- Joins a patient's upright handle to its rail carriage and gives a holding magnet something to grip at the end of the travel.
- Datum: the handle's axis and the carriage's top face; the magnet lies to the rear.
- Carriage: four M3 threads, 25 x 25 mm, round the axis.
- Handle: 28 mm in diameter, standing on the part, M6 thread in its end.
- Magnet: flat face 32 mm across, 60 mm to the rear, middle 27 mm up; pulls up to 300 N.
- A return spring's post with an M4 thread hangs 38 mm to the rear and 28 mm to the left.
- The hand pulls with up to 250 N.
- Sweat and disinfectant. One per machine, 100 a year.

The magnet needs magnetic metal and the hand's sweat needs stainless, so I choose 430, which is both. The part is 5 mm sheet, laser-cut and bent once: a flat foot with an upturned tail.

The magnet covers heights from 11 to 43 mm. With an inside bend radius of 5 mm the tail is flat from 10 mm up, and it ends at 44, so the flat spans the whole pole face. To touch all over, the tail must also be square to the foot: the usual 1° of error in a bend opens 0.56 mm across 32 mm, which costs much of the magnet's pull. Each bend is therefore trued against a square until the gap over the magnet's height is at most 0.1 mm.

The sheet is 70 mm wide so that the spring's post, 28 mm off the axis, still has metal round it. At the bend, 300 N x 24.5 mm on 70 x 5² / 6 = 292 mm³ gives 25 MPa.

The handle's M6 screw comes from below and is sunk, because the foot lies flat on the carriage. The four M3 screws go in from above; their heads just clear the 28 mm handle. Edges are tumbled and the ends rounded to 12 mm.

CAD program (CadQuery, mm):

```python
"""Handle foot. z = 0 is the carriage's top face; the handle's axis stands at y = 50, and the magnet lies toward -y."""

import cadquery as cq

CLEAR = {3: 3.4, 6: 6.6}
RUNNER_HOLES = 25
HANDLE_Y = 35
HANDLE_FOOT_T = 5
SPRING_X = -28
SPRING_Y = (-46, HANDLE_Y + 38)
KEEPER_Y = 60
KEEPER_Z = 27
MAGNET_D = 32

t = HANDLE_FOOT_T
y = KEEPER_Y - 2 * t
top = KEEPER_Z + MAGNET_D / 2 + 1
width = 14 - 2 * SPRING_X

# A bent sheet: the flange folds up on an inside radius of t.
foot = (
    cq.Workplane("YZ")
    .moveTo(y + 22, 0)
    .lineTo(0, 0)
    .tangentArcPoint((-2 * t, 2 * t), relative=False)
    .lineTo(-2 * t, top)
    .lineTo(-t, top)
    .lineTo(-t, 2 * t)
    .tangentArcPoint((0, t), relative=False)
    .lineTo(y + 22, t)
    .close()
    .extrude(width / 2, both=True)
    .edges("(|Z and >Y) or (|Y and >Z)")
    .fillet(12)
)

# Runner screws and the spring's hole
foot = (
    foot.copyWorkplane(cq.Workplane("XY", origin=(0, y, t)))
    .rarray(RUNNER_HOLES, RUNNER_HOLES, 2, 2)
    .hole(CLEAR[3])
    .copyWorkplane(cq.Workplane("XY", origin=(-SPRING_X, y + HANDLE_Y - SPRING_Y[1], t)))
    .hole(4)
)

# The handle's screw, countersunk from below
foot = (
    foot.faces("<Z")
    .workplane(origin=(0, y, 0))
    .cskHole(CLEAR[6], 2.24 * 6, 90, depth=t)
)

result = foot
```
